In the two-stage gear of a flapping micro aircraft, this pinion joins the stages. It turns on a fixed 0.6 mm steel pin between two posts 4.3 mm apart, at 9,000 rpm. Datum is a plane 0.1 mm ahead of the rear post. From 0 to 1.1 mm the pinion carries a nylon wheel with a 1.6 mm bore, which brings up to 0.58 mN·m. From 1.7 to 2.2 mm it drives the disc of a second nylon wheel: 40 teeth, module 0.3, 20°, shift −0.3, on 7.2 mm centres, ratio 5 to 1. Lubrication is a trace of oil. The workshop makes 20 a year.

Gear, axle sleeve and spacer can be one piece of acetal, which runs well on both the steel pin and the nylon wheel. It is turned, then hobbed.

- **Teeth:** 8, with a +0.3 shift that reduces undercut and matches the wheel's −0.3. They are 2 mm long and overlap the driven disc by 0.6 mm behind and 0.9 mm in front.
- **Rear spigot:** 1.62 mm across, 1.1 mm long, knurled and pressed into the 1.6 mm wheel. The ends of the teeth are its stop.
- **Nose:** 1 mm long. It brings the total to 4.1 mm, which leaves 0.2 mm of end play between the posts.
- **Bore:** 0.65 mm, for 0.05 mm of play on the pin.

The root circle is 1.83 mm. Spigot and nose are smaller, so the hob runs out over them without touching, and 0.59 mm of wall is left under the teeth.

CAD program (CadQuery, mm):

```python
"""Idler pinion. Its rear spigot is pressed into the idler wheel; its nose sets the end play."""

import math
import cadquery as cq

KNURL_GRIP = 0.02  # a turned plastic spigot is knurled and pressed in; the knurl is not drawn
END_PLAY = 0.1
LEAD_IN = 0.1  # on the ends of wires and spigots
MOUTH = 0.2  # the chamfer on a bore that a wire or rod is led into
MODULE = 0.3  # the finest hob; 8 and 40 teeth keep the ratio, wheel size and centres of 12 and 60 at module 0.2
PRESSURE_ANGLE = 20
PINION_TEETH = 8
SHIFT = 0.3  # plus on the pinions, minus on the wheels
BACKLASH = 0.01  # off the teeth
WHEEL_T = 0.5
IDLER_HUB_L = 0.6
SPIGOT_BORE = 1.6
SPIGOT_D = SPIGOT_BORE + KNURL_GRIP
IDLER_FACE = 2
FRAME_FRONT = -1.8
FRAME_L = 6.5
POST_T = 1.1
FRAME_REAR = FRAME_FRONT - FRAME_L
WINDOW_FRONT = FRAME_FRONT - POST_T
WINDOW_REAR = FRAME_REAR + POST_T
GEAR_REAR = WINDOW_REAR + END_PLAY
GEAR_L = WINDOW_FRONT - END_PLAY - GEAR_REAR
IDLER_BORE = 0.65  # the pinion runs on the pin


def sin(degrees):
    return math.sin(math.radians(degrees))


def cos(degrees):
    return math.cos(math.radians(degrees))


def polar(r, degrees):
    return r * cos(degrees), r * sin(degrees)


def tip_d(teeth, shift):
    return MODULE * (teeth + 2 + 2 * shift)


def gear_outline(plane, teeth, shift):
    """Involute spur teeth, the first on the X axis."""
    pitch_r, tip_r = MODULE * teeth / 2, tip_d(teeth, shift) / 2
    base_r, root_r = pitch_r * cos(PRESSURE_ANGLE), tip_r - 2.25 * MODULE
    thickness = MODULE * (math.pi / 2 + 2 * shift * math.tan(math.radians(PRESSURE_ANGLE))) - BACKLASH

    def half(r):
        involute = [math.tan(a) - a for a in (math.acos(base_r / pitch_r), math.acos(min(base_r / r, 1)))]
        return math.degrees(thickness / 2 / pitch_r + involute[0] - involute[1])

    step = 360 / teeth
    radii = (base_r, (base_r + tip_r) / 2, tip_r)
    outline = plane.moveTo(*polar(base_r, -half(base_r)))
    for at in (k * step for k in range(teeth)):
        rising, falling = ([polar(r, at + side * half(r)) for r in radii] for side in (-1, 1))
        outline = (
            outline.threePointArc(rising[1], rising[2])
            .lineTo(*falling[2])
            .threePointArc(falling[1], falling[0])
            .lineTo(*polar(root_r, at + half(root_r)))
            .lineTo(*polar(root_r, at + step - half(root_r)))
            .lineTo(*polar(base_r, at + step - half(base_r)))
        )
    return outline.close()


teeth = gear_outline(
    cq.Workplane("XY").workplane(offset=IDLER_HUB_L + WHEEL_T), PINION_TEETH, SHIFT
).extrude(IDLER_FACE)

pinion = (
    cq.Workplane("XY")
    .circle(SPIGOT_D / 2)
    .extrude(GEAR_L)
    .edges("%CIRCLE")
    .chamfer(LEAD_IN)
    .union(teeth)
    .faces("<Z")
    .workplane(origin=(0, 0, 0))
    .cskHole(IDLER_BORE, IDLER_BORE + 2 * MOUTH, 90)
)

result = pinion
```
